- A spot welding gun sits on the robot's wrist by a 10 mm steel plate that sticks out behind its transformer box. This part stiffens that tail; two are used, one on each side.
- Datum: the corner where the tail's upper face meets the box's rear plate. x runs to the rear, z up.
- Rear plate: upright, 15 mm thick, up to z = 169. Screw heads on it begin 13 mm outward of the part's mid-plane.
- Tail: 106 mm long here. Nothing may stand out under it, as the wrist is there.
- Wrist flange: centre at x = 65, 92 mm to the side. Its M10 screws, on a 125 mm circle, are tightened from above.
- A dress pack clamp bolts to either side face with two M8 screws at x = 12 and 34, z = 62.
- Load: about 300 Nm from the gun's weight, shared by the pair.
- 300 a year.

Each rib carries about 150 Nm from the tail into the rear plate. A triangular web does that with little metal: 100 mm long, 22 high at its tip and 91 near the plate, milled from 16 mm thick 6061-T6.

Above the web a 16 mm ear rises to 140 mm. Its two M10 screws sit at 105 and 128 mm, so the long lever keeps their pull near 150 / 0.116 = 1.3 kN together. They are reached from the rear, over the slope.

Three M8 threads in the foot take countersunk screws from below, which leaves the wrist's side flush. At 16 mm thick the rib keeps 13 mm from the wrist screws' heads and 5 mm from those on the rear plate. The clamp's two threads go right through, so either rib can carry it on either face.

The part in OpenSCAD (millimetres):

```openscad
// Mount rib.

$fn = 96;
eps = 0.01;

RIB = [100, 16, 140];
RIB_EAR = [16, 49];
RIB_BOLTS = [105, 128];
RIB_FEET = [22, 52, 82];
DRESS_SCREWS = [for (x = [12, 34]) [x, 62]];
PITCH = 1.25;  // M8
CORE = 6.8;    // M8
CLEAR = 11;    // M10

length = RIB[0];
thick = RIB[1];
high = RIB[2];
ear = RIB_EAR[0];
ear_h = RIB_EAR[1];

function xy(c) = [c[0], c[1]];
function unit(v) = v / norm(v);

// The arc of radius r that rounds corner b between its neighbours a and c.
function arc(a, b, c, r) =
    let (
        u = unit(a - b),
        v = unit(c - b),
        half = acos(u * v) / 2,
        centre = b + unit(u + v) * r / sin(half),
        start = b + u * r / tan(half) - centre,
        from = atan2(start[1], start[0]),
        turn = -sign(cross(u, v)) * (180 - 2 * half),
        steps = ceil($fn / 4)
    )
    [for (i = [0 : steps]) centre + r * [cos(from + turn * i / steps), sin(from + turn * i / steps)]];

// A polygon of corners [x, y] or [x, y, radius].
module outline(corners) {
    n = len(corners);
    polygon([
        for (i = [0 : n - 1])
            let (c = corners[i])
            each len(c) > 2
                ? arc(xy(corners[(i + n - 1) % n]), xy(c), xy(corners[(i + 1) % n]), c[2])
                : [c]
    ]);
}

// Blind thread up from z = 0, drilled three pitches deeper.
module tapped(m, depth) {
    translate([0, 0, -eps]) {
        cylinder(d = m, h = depth + eps);
        cylinder(d = CORE, h = depth + 3 * PITCH + eps);
    }
}

// ties the mounting plate's tail to the rear plate
module rib() {
    difference() {
        rotate([90, 0, 0])
            linear_extrude(thick, center = true)
                outline([
                    [0, 0],
                    [length, 0],
                    [length, 22, 5],
                    [ear, high - ear_h, 8.5],
                    [ear, high, 3],
                    [0, high]
                ]);

        for (z = RIB_BOLTS)
            translate([-eps, 0, z])
                rotate([0, 90, 0])
                    cylinder(d = CLEAR, h = ear + 2 * eps);

        for (x = RIB_FEET)
            translate([x, 0, 0])
                tapped(8, 17);

        for (p = DRESS_SCREWS)
            translate([p[0], 0, p[1]])
                rotate([90, 0, 0])
                    cylinder(d = 8, h = thick + 2 * eps, center = true);
    }
}

rib();
```
